- Shapes a drone's left outer wing, from a root rib at y 443 to the tip at y 1200. A 2 mm foam skin closes its underside afterwards, and a 0.15 glass cloth covers both.
- Datum: root leading edge x 0, aircraft centreline y 0, flat underside z 0, in mm.
- The root matches a 362 chord, 13% thick.
- Spars: 24 across at x -120, z 18, ending at y 880; 12 across at x -250, z 12.5, ending at y 940.
- Aileron: 484 long, centred at y 908, hinge at x -285. Its carrier is bonded on a face at x -271 and has a tongue 54 wide reaching x -173.
- Servo and button leads enter at x -193, z 13. A button block, 24 square, sits in the tip at x -157.
- Lift at 4 g: 190 N, centred near y 790.
- 20 a year.

Routed foam suits a tapered shape made 20 times a year, and it can be pocketed where it only adds mass.

The chord falls from 362 to 292 mm, all of it at the leading edge. The trailing edge stays straight, so the aileron keeps one section along its whole length.

Spar channels open downward and run at least 20 mm past the tubes. Beyond the main spar the bending is small: about 76 N × 0.16 m = 12 N m at 4 g, against 66 N m at the root. Foam and cloth take it there.

Cells leave at least 2.5 mm of foam under the top surface, and a 2 mm rebate takes the skin that closes them. The aileron's bay is cut right through with R3 corners and 1 mm of gap at each end. A 20 mm deep trough leads the cables from the root to the servo, and a narrower one goes on to the button's pocket.

CAD program (CadQuery, mm):

```python
"""Left wing."""

import cadquery as cq

ACROSS = (0, 1, 0)
BOND = 0.1  # room for glue in foam
PLY = 3
SPAN = 2400
KINK_Y = 440
ROOT_CHORD, TIP_CHORD = 362, 292
WING_CORNERS = [(100, 0, 0), (6, 0, 52), (1.2, 2.1, 12), (-0.3, 4.4, 5), (1.6, 7.1, 20), (7, 10.2, 80), (20, 12.9, 240),
                (39.5, 13, 540), (60.7, 10.7, 550), (79.2, 6.8, 540), (100, 0.4, 0)]
OUTER_MAIN_SPAR, OUTER_REAR_SPAR = (-120, 18, 24), (-250, 12.5, 12)  # x, z, d
MAIN_SPAR_END, REAR_SPAR_END = 880, 940
STRIP = 2
ROOF = 2.5
CELL_R = 10
NOSE_CELL, MID_CELL, TAIL_CELL, SPAR_CELL = (-104, -42), (-236, -138), (-320, -264), 20.5
REBATE, OUTER_REBATE_X, OUTER_REBATE_Y = (-324, -38), -268, 1190
NOSE_STEPS, MID_STEPS, TAIL_STEPS, LEAD_X = (-56, -74), (-218, -198, -174), (-302, -286), -185
BUTTON_AT = (-157, 12)
BUTTON_HOLDER = 24
CUTOUT_R = 3  # inside corners beside the aileron
SLEEVE = 2  # wall round a spar
SERVO_COVER = (48, 50)
OUTPUT_X = -5
AILERON_LENGTH, AILERON_NOSE, AILERON_REACH = 484, 11.6, 77
AILERON_X, AILERON_Y = -285, 908
COVE = 0.7
RAIL_BACK = 1.6
END_GAP = 1


def about(middle, size):
    return middle - size / 2, middle + size / 2


def corners(xs, ys):
    return [(min(xs), min(ys)), (max(xs), min(ys)), (max(xs), max(ys)), (min(xs), max(ys))]


def slab(points, radius, zs):
    """A rounded polygon between two heights."""
    return (
        cq.Workplane("XY", origin=(0, 0, min(zs)))
        .polyline(points)
        .close()
        .extrude(abs(zs[1] - zs[0]))
        .edges("|Z")
        .fillet(radius)
    )


def between(table, at):
    """A value from a table of (place, value), in straight steps."""
    table = sorted(table)
    (a, u), (b, v) = next((pair for pair in zip(table, table[1:]) if at <= pair[1][0]), table[-2:])
    return u + (v - u) * (at - a) / (b - a)


OUTER_ROOT = KINK_Y + PLY
TIP_Y = SPAN / 2
RUN_OUT = 14  # a pocket that is open at an end runs on this far


def chord_at(y):
    return between([(0, ROOT_CHORD), (OUTER_ROOT, ROOT_CHORD), (TIP_Y, TIP_CHORD)], abs(y))


def chord_x(percent, y):
    return chord_at(y) * (1 - percent / 100) - ROOT_CHORD


def wing_corners(y):
    return [(cq.Vector(chord_x(u, y), y, chord_at(y) * v / 100), radius) for u, v, radius in WING_CORNERS]


def contour(section):
    """Tangent arcs round a section's corners."""
    points = [point for point, _ in section]
    normals = [cq.Vector(ACROSS).cross(b - a).normalized() for a, b in zip(points, points[1:])]
    last, edges = points[0], []
    for (corner, radius), before, after in zip(section[1:], normals, normals[1:]):
        middle = (before + after).normalized()
        centre = corner - middle * (radius / middle.dot(before))
        arc = [centre + normal * radius for normal in (before, middle, after)]
        edges += [cq.Edge.makeLine(last, arc[0]), cq.Edge.makeThreePointArc(*arc)]
        last = arc[2]
    return [*edges, cq.Edge.makeLine(last, points[-1])]


def wing_section(y):
    edges = contour(wing_corners(y))
    return cq.Wire.assembleEdges([*edges, cq.Edge.makeLine(edges[-1].endPoint(), edges[0].startPoint())])


def wing_height(x, y):
    return between([(p.x, p.z) for edge in contour(wing_corners(y)[4:]) for p in edge.positions([0.25, 0.5, 0.75, 1])], x)


def cell(points):
    """A pocket in the wing, as deep as leaves its roof."""
    return points, round(min(wing_height(x, y) for x, y in points) - ROOF, 1)


def mid_cells(ys, front=MID_CELL[1]):
    return [cell(corners((x, front), ys)) for x in (MID_CELL[0], *MID_STEPS)]


def spar_cell(ys):
    """Over the main spar, between the two webs that tie it to the top."""
    return cell(corners(about(OUTER_MAIN_SPAR[0], SPAR_CELL), ys))


def tail_cells(ys):
    return [cell(corners((x, TAIL_CELL[1]), ys)) for x in (TAIL_CELL[0], *TAIL_STEPS)]


def rail_x():
    """From a hinge forward to the face that its carrier is bonded on."""
    return AILERON_NOSE + COVE + RAIL_BACK


def tongue_half():
    return SERVO_COVER[1] / 2 + 2


def bay_x():
    return AILERON_REACH - OUTPUT_X


def sleeve_top(spar):
    _, z, d = spar
    return z + d / 2 + SLEEVE


def outer_rebate():
    """Wide as far as the aileron, and narrow from there to the tip."""
    root, step, tip = OUTER_ROOT - RUN_OUT, AILERON_Y - AILERON_LENGTH / 2 - 6, OUTER_REBATE_Y
    front = lambda y: between([(OUTER_ROOT, REBATE[1]), (TIP_Y, chord_x(10.5, TIP_Y))], y)
    wide, narrow = REBATE[0], OUTER_REBATE_X
    return [(wide, root), (front(root), root), (front(tip), tip), (narrow, tip), (narrow, step), (wide, step)]


def aileron_tongue():
    return AILERON_X, AILERON_X + bay_x() + SERVO_COVER[0] / 2 + 6


def outer_pockets(side):
    """The left wing's tip has one more, for the arming button."""
    spans = [(449, 590), (596, 735), (741, 874), (881, 935), (942, 1060), (1066, OUTER_REBATE_Y - 4)]
    nose = lambda rear, a, b: [(rear, a), (chord_x(11.6, a), a), (chord_x(11.6, b), b), (rear, b)]
    tail, tongue = (spans[0][0], AILERON_Y - AILERON_LENGTH / 2 - 10), aileron_tongue()
    button = (corners(about(BUTTON_AT[0], BUTTON_HOLDER + 2 * BOND), (spans[-1][0], TIP_Y + RUN_OUT)), BUTTON_HOLDER + BOND)
    return [(outer_rebate(), STRIP),
            (corners((tongue[0], tongue[1] + BOND), about(AILERON_Y, 2 * (tongue_half() + BOND))), sleeve_top(OUTER_REAR_SPAR) + BOND),
            (corners(about(LEAD_X - 8, 40), (OUTER_ROOT - RUN_OUT, AILERON_Y)), 20),
            (corners(about(BUTTON_AT[0], SPAR_CELL), (spans[2][0], spans[-1][1])), BUTTON_AT[1] + 3),
            *[pocket for ys in spans[:3] for pocket in (cell(nose(NOSE_CELL[0], *ys)), spar_cell(ys), *mid_cells(ys))],
            *[cell(corners((NOSE_CELL[0], NOSE_STEPS[1] - 6), ys)) for ys in spans[:2]],
            *tail_cells(tail),
            *[pocket for ys in spans[3:] for pocket in (cell(nose(MID_CELL[0], *ys)), *mid_cells(ys, round(chord_x(20, ys[1]))))],
            *[cell(corners((OUTER_REBATE_X + 3, MID_STEPS[1]), ys)) for ys in spans[4:]],
            *[button] * (side > 0)]


def outer_channels():
    """Each spar's channel runs out into a cell."""
    return [(OUTER_MAIN_SPAR, MAIN_SPAR_END + 20), (OUTER_REAR_SPAR, REAR_SPAR_END + 20)]


def aileron_cutout():
    return corners((-ROOT_CHORD - RUN_OUT, AILERON_X + rail_x()), about(AILERON_Y, AILERON_LENGTH + 2 * END_GAP))


def hollow(body, pockets):
    cutters = [slab(points, CELL_R, (-1, depth)).val() for points, depth in pockets]
    return cq.Workplane(obj=body.val().cut(*cutters).clean())


def channel(body, spar, ys):
    """A round-topped groove for a spar, open below, with a round far end."""
    x, z, d = spar
    radius = d / 2 + BOND
    end = cq.Workplane("XZ", origin=(x, max(ys), 0))
    groove = end.slot2D(2 * (z + radius), 2 * radius, 90).extrude(abs(ys[1] - ys[0]))
    round_end = (
        end.moveTo(0, -1)
        .lineTo(radius, -1)
        .lineTo(radius, z)
        .tangentArcPoint((-radius, radius))
        .close()
        .revolve(180, (0, 0, 0), (0, 1, 0))
    )
    return body.cut(groove).cut(round_end)


side = 1

part = cq.Workplane(obj=cq.Solid.makeLoft([wing_section(OUTER_ROOT), wing_section(TIP_Y)], True))
part = hollow(part, outer_pockets(side))
for spar, far_end in outer_channels():
    part = channel(part, spar, (KINK_Y, far_end))
part = part.cut(slab(aileron_cutout(), CUTOUT_R, (-1, 60)))

result = part
```
